Bare steel edges on a latch lever hurt the finger that lifts it. Design the soft cover for its handle.

The handle is a U of 2 mm steel strip on edge, 5 mm high, 12.2 mm between the arms and 16.2 mm over them. Its closed end has 3 mm inside bends and lies 13 mm behind the knee, where the handle turns up 28° from the arms. Ahead of the knee the arms run on and deepen, to about 6 mm at 5 mm from it. Their underside is only 2.7 mm above the panel there, and the cover mustn't touch the panel.

The finger goes in from below and behind and lifts with up to 60 N, about ten times a day for five years. The cover must not slide off or turn. Expect vans, rain and cold mornings. 300,000 a year.

A finger wants a soft, even surface, so this is a skin of plasticised PVC. It wraps both arms and the bow and leaves the middle of the U open. Such a shape can't be pushed on over the closed end, so it is moulded over the steel. The same closed end then keeps it from sliding off, without glue.

The skin is 1.2 mm thick on the arms, which leaves about 1.6 mm to the panel at the tightest place, and 1.6 mm on the back of the bow. Over the arms it measures 18.6 mm, and the opening between them is 9.8 mm wide.

The long edges are rounded to 1.9 mm, right round the U, as that is where the finger bears. The cover ends 4.3 mm ahead of the knee, so the bend in the steel is covered too. Its end faces slant by 15° and have 0.5 mm rounded edges.

The part in FreeCAD (millimetres):

```python
"""Grip. The origin is at the knee, x runs back along the raised handle, and so the panel lies tilted by 28°."""

import FreeCAD as App
import Part
from FreeCAD import Vector
from math import acos, atan2, cos, degrees, radians, sin, tan

T = 2  # sheet of base and lever
PIVOT_Z = 8.1
ARM_GAP, NOSE_R = 12.2, 4.7
ARM_L = 39  # from the rivets to the knee
KNEE_DROP, CRANK, KNEE_R = 2.5, 28, 9
HEEL_FROM, HEEL_TO = 20, 24  # a flat in each arm's lower edge, which stops the lever on the base
HANDLE_L, HANDLE_W, BOW_R = 13, 5, 3  # the steel in the grip
SKIN, BOW_SKIN = 1.2, 1.6  # PVC on the steel, and on the back of the bow
MOUTH, MOUTH_SLANT, MOUTH_R = 4.3, 15, 0.5  # the grip's ends, this far from the knee
GRIP_OUTER_R, GRIP_INNER_R, GRIP_EDGE_R = 7, 2.8, 1.9


def polar(length, angle):
    return Vector(length * cos(radians(angle)), 0, length * sin(radians(angle)))


def on_arm(along, up=0):
    """A point of the lever's side: from the rivets it turns on, along a line parallel to the panel when shut, and square to it."""
    return polar(along - ARM_L, -CRANK) + polar(up + KNEE_DROP, 90 - CRANK)


def on_nose(point, side):
    """Where an edge from that point meets the lever's nose, above (1) or below (-1)."""
    way = point - on_arm(0)
    return on_arm(0) + polar(NOSE_R, degrees(atan2(way.z, way.x) + side * acos(NOSE_R / way.Length)))


KNEE_MITRE = HANDLE_W / 2 * tan(radians(CRANK / 2))


def bend(before, corner, after, radius):
    """Start, middle and end of the arc that rounds a corner."""
    u = (before - corner).normalize()
    v = (after - corner).normalize()
    half = u.getAngle(v) / 2
    setback = radius / tan(half)
    middle = corner + (u + v).normalize() * (radius / sin(half) - radius)
    return corner + u * setback, middle, corner + v * setback


def lever_side(end):
    """An arm and the handle as far as x = end, without the holes."""
    knee, heel = Vector(KNEE_MITRE, 0, HANDLE_W / 2), [on_arm(x, T - PIVOT_Z) for x in (HEEL_FROM, HEEL_TO)]
    nose_top, nose_low = on_nose(knee, 1), on_nose(heel[0], -1)
    end_low, end_top = Vector(end, 0, -HANDLE_W / 2), Vector(end, 0, HANDLE_W / 2)
    below = bend(heel[1], knee * -1, end_low, KNEE_R + HANDLE_W / 2)
    above = bend(end_top, knee, nose_top, KNEE_R - HANDLE_W / 2)
    outline = [
        Part.Arc(nose_top, on_arm(-NOSE_R), nose_low),
        Part.LineSegment(nose_low, heel[0]),
        Part.LineSegment(heel[0], heel[1]),
        Part.LineSegment(heel[1], below[0]),
        Part.Arc(*below),
        Part.LineSegment(below[2], end_low),
        Part.LineSegment(end_low, end_top),
        Part.LineSegment(end_top, above[0]),
        Part.Arc(*above),
        Part.LineSegment(above[2], nose_top),
    ]
    return Part.Face(Part.Wire([curve.toShape() for curve in outline]))


def across(side):
    """A side view extruded over the whole width."""
    return side.translated(Vector(0, -ARM_GAP, 0)).extrude(Vector(0, 2 * ARM_GAP, 0))


def rounded_block(back, width, radius):
    """A tall block that ends at x = back, with its two upright edges there rounded."""
    block = Part.makeBox(2 * ARM_L, width, 2 * ARM_L, Vector(back - 2 * ARM_L, -width / 2, -ARM_L))
    uprights = [e for e in block.Edges
                if abs(e.CenterOfMass.x - back) < 1e-6 and abs(e.CenterOfMass.z) < 1e-6]
    return block.makeFillet(radius, uprights)


def make_lever():
    """The bow and both arms, without the holes."""
    lever = rounded_block(HANDLE_L, ARM_GAP + 2 * T, BOW_R + T)
    lever = lever.cut(rounded_block(HANDLE_L - T, ARM_GAP, BOW_R))
    return lever.common(across(lever_side(2 * HANDLE_L)))


# Soft PVC, moulded over the lever instead of dipped
end, way = polar(-MOUTH, -CRANK), polar(1, MOUTH_SLANT - CRANK)
grip = rounded_block(HANDLE_L + BOW_SKIN, ARM_GAP + 2 * (T + SKIN), GRIP_OUTER_R)
grip = grip.cut(rounded_block(HANDLE_L - T - SKIN, ARM_GAP - 2 * SKIN, GRIP_INNER_R))
grip = grip.common(across(lever_side(2 * HANDLE_L).makeOffset2D(SKIN)))

kept = Part.makeBox(2 * ARM_L, 2 * ARM_L, 2 * ARM_L, Vector(0, -ARM_L, -ARM_L))
kept.Placement = App.Placement(end, App.Rotation(Vector(0, 1, 0), CRANK - MOUTH_SLANT)) * kept.Placement
grip = grip.common(kept)

bow_edges = [e for e in grip.Edges if abs(e.CenterOfMass.y) < 1e-6]
grip = grip.makeFillet(GRIP_EDGE_R, bow_edges)  # runs on round the whole U
mouth_edges = [e for e in grip.Edges
               if all(abs((v.Point - end).dot(way)) < 1e-3 for v in e.Vertexes)]
grip = grip.makeFillet(MOUTH_R, mouth_edges)
grip = grip.cut(make_lever())

result = grip
Part.show(result)
```
